The right drive wheel of a robot vacuum needs an outer casing half that also carries the outer pivot of its swinging gearbox. Take the pivot as datum, with x forward, y up and z outward. The wheel, radius 34, has its axle at (−55, 0) and fills z 20.5 to 38.5; it swings 25° down and passes out below, at y −20. The gearbox ends at z 19.5, with an 8 mm stub reaching z 23.7. The inner half meets this one at z 20, with screws of 2.9 mm at (−81.4, 31.4), (19.5, 32.5) and (20, −16.5); the last two have spigots 4.4 mm across and 1.2 high. A chassis boss with the same spigot stands at (6, −14, 28.5). A cliff sensor, 9 mm deep, stands on the chassis outside the wheel, centred at x −10, z 45.9; it is turned 18°, with its front end inward, and reaches up to y −11.5. Ribs of the lid at y 37.6 can press on the roof when somebody steps on the robot. Expect hair and grit, and plan for 50,000 a year.

The wheel needs depth, while the chassis screw ahead of it needs access from above. The cover is therefore stepped: it reaches z 42 round the wheel, but only z 23.2 ahead of x −12.5.

- **Wheel room:** 1.5 mm beside the wheel and about 1.1 mm above it. At full drop the tyre passes the front wall with about 1.1 mm to spare.
- **Pivot:** an 8.3 mm hole runs 3.4 mm deep through a 12 mm boss, longer than the thin wall alone would give.
- **Chassis lug:** 3.5 mm thick, between two 1.7 mm gussets that carry its load into the step's wall.
- **Seam:** two pockets fit the spigots, and all three screws have clearance holes.
- **Cliff sensor:** a sharp upright corner at x −12.7, z 42 would clear the sensor by only 0.02 mm, less than the mouldings scatter, so it could foul it. This corner therefore has a chamfer over its whole height, 1.6 mm along x and 0.5 mm along z. That leaves 0.5 mm of air and still 2 mm of wall.

ABS suits a covered part with walls of about 2 mm. It is injection-moulded and parted at the seam; one slide closes the open foot and forms the lug's hole.

The model, in CadQuery:

```python
"""Outer cover right."""

import math
import cadquery as cq

FINE_DRAFT = 0.6
CORNER = 1  # inside, between walls of 2
CLEAR = 3.3
SPIGOT, SPIGOT_H = 4.4, 1.2  # on a boss, to locate what is screwed to it
WALL = 3
BELLY = 11
FLOOR, BOSS_TOP = BELLY + WALL, 20
WHEEL_R = 34
LID_TOP = 19.5
COVER_X = (-93, 24.5)
COVER_TOP = 37.5
COVER_SEAM = 20
COVER_STEP = 23.2
COVER_OUT = 42
COVER_CHAMFER = (1.6, 0.5)  # along x and z, on the upright corner beside the cliff sensor
COVER_SCREWS = [(-81.4, 31.4), (19.5, 32.5), (20, -16.5)]
COVER_SPIGOTS = COVER_SCREWS[1:]  # to both sides of the pivot; the far screw has only a clearance hole
FRONT_LUG = (6, 28.5)
LUG_T = 3.5


def polar(radius, angle):
    return radius * math.cos(math.radians(angle)), radius * math.sin(math.radians(angle))


def lean(height, draft=FINE_DRAFT):
    return height * math.tan(math.radians(draft))


def rect(x0, x1, y0, y1):
    return cq.Workplane("XY").moveTo((x0 + x1) / 2, (y0 + y1) / 2).rect(x1 - x0, y1 - y0)


def discs(diameter, centres, z=0):
    return cq.Workplane("XY", origin=(0, 0, z)).pushPoints(centres).circle(diameter / 2)


def hull(*circles):
    """The taut outline round circles (x, y, radius), given anticlockwise."""
    ways = [
        math.degrees(math.atan2(b[1] - a[1], b[0] - a[0]) - math.acos((a[2] - b[2]) / math.dist(a[:2], b[:2])))
        for a, b in zip(circles, circles[1:] + circles[:1])
    ]
    sketch = cq.Workplane("XY")
    for i, ((x, y, radius), come, go) in enumerate(zip(circles, ways[-1:] + ways, ways)):
        first, middle, last = [
            (x + u, y + v) for u, v in (polar(radius, come + (go - come) % 360 * share) for share in (0, 0.5, 1))
        ]
        sketch = sketch.lineTo(*first) if i else sketch.moveTo(*first)
        sketch = sketch.threePointArc(middle, last)
    return sketch.close()


def drawn(sketch, z0, z1, draft=FINE_DRAFT, radius=0):
    """Extrudes a sketch from z0 to z1, narrowing by the mould's draft. A radius rounds the far end."""
    solid = sketch.extrude(abs(z1 - z0), taper=draft)
    if radius:
        solid = solid.faces(">Z").edges().fillet(radius)
    if z1 < z0:
        solid = solid.mirror("XY")
    return solid.translate((0, 0, z0))


CENTRE = [(0, 0)]


def cover_outline(inset=0, front=COVER_X[1], foot=FLOOR - WHEEL_R):
    x0, x1, top = COVER_X[0] + inset, front - inset, COVER_TOP - inset
    back_r, front_r = COVER_TOP - 0.5 - inset, 5 - inset
    return (
        cq.Workplane("XY")
        .moveTo(x0, foot)
        .lineTo(x1, foot)
        .lineTo(x1, top - front_r)
        .tangentArcPoint((x1 - front_r, top), relative=False)
        .lineTo(x0 + back_r, top)
        .tangentArcPoint((x0, top - back_r), relative=False)
        .close()
    )


LUG_Y = BOSS_TOP - WHEEL_R


def lug_hole(at):
    """For the screw, and for the spigot on the chassis."""
    screw_end, spigot_end = LUG_Y + LUG_T + 0.7, LUG_Y + SPIGOT_H + 0.2
    screw = cq.Workplane("XZ", origin=(0, screw_end, 0)).moveTo(*at).circle(CLEAR / 2).extrude(screw_end + 60)
    spigot = (
        cq.Workplane("XZ", origin=(0, spigot_end, 0)).moveTo(*at).circle((SPIGOT + 0.1) / 2).extrude(spigot_end + 60)
    )
    return screw.union(spigot)


def outer_cover_form():
    x, z = FRONT_LUG
    # between two gussets
    lug = drawn(rect(x - 6, x + 6, LUG_Y - lean(z - COVER_STEP), LUG_Y + 9), COVER_STEP, z + 4)
    lug = lug.cut(drawn(rect(x - 4.3, x + 4.3, LUG_Y + LUG_T - lean(4), LUG_Y + 12), z + 4, COVER_STEP))
    lug = lug.cut(
        cq.Workplane("YZ", origin=(x - 7, 0, 0))
        .polyline([(LUG_Y + 10, COVER_STEP), (LUG_Y + 10, z + 4), (LUG_Y + LUG_T + 0.5, z + 4)])
        .close()
        .extrude(14)
    )

    form = drawn(cover_outline(), COVER_SEAM, COVER_STEP)
    form = form.union(drawn(cover_outline(front=-12.5), COVER_SEAM, COVER_OUT))
    (u, v), corner = COVER_CHAMFER, -12.5 - lean(COVER_OUT - COVER_SEAM)
    form = form.cut(
        cq.Workplane("XZ", origin=(0, 60, 0))
        .polyline([(corner - 2 * u, COVER_OUT + v), (corner + u, COVER_OUT - 2 * v), (corner + u, COVER_OUT + v)])
        .close()
        .extrude(120)
    )  # clears the cliff sensor
    screw_x, screw_y = COVER_SCREWS[0]
    form = form.union(
        drawn(hull((screw_x, screw_y, 3.2), (screw_x + 2, screw_y - 2.5, 3)), COVER_SEAM, COVER_STEP)
    )
    return form.union(lug)


def make_outer_cover_right():
    return (
        outer_cover_form()
        .cut(drawn(cover_outline(2.2, foot=-40), COVER_SEAM, COVER_STEP - 1.7))
        .cut(drawn(cover_outline(2.2, front=-12.5, foot=-40), COVER_SEAM, COVER_OUT - 2, radius=CORNER))
        .union(discs(6.8, COVER_SCREWS[1:], COVER_SEAM).extrude(COVER_STEP - 1 - COVER_SEAM))
        .union(discs(12, CENTRE, LID_TOP + 0.3).extrude(COVER_STEP - 1 - LID_TOP - 0.3))
        .cut(drawn(discs(8.3, CENTRE), LID_TOP + 0.3, COVER_STEP))
        .cut(drawn(discs(CLEAR, COVER_SCREWS), COVER_SEAM, COVER_STEP))
        .cut(drawn(discs(SPIGOT + 0.1, COVER_SPIGOTS), COVER_SEAM, COVER_SEAM + SPIGOT_H + 0.2))
        .cut(lug_hole(FRONT_LUG))
    )


result = make_outer_cover_right()
```
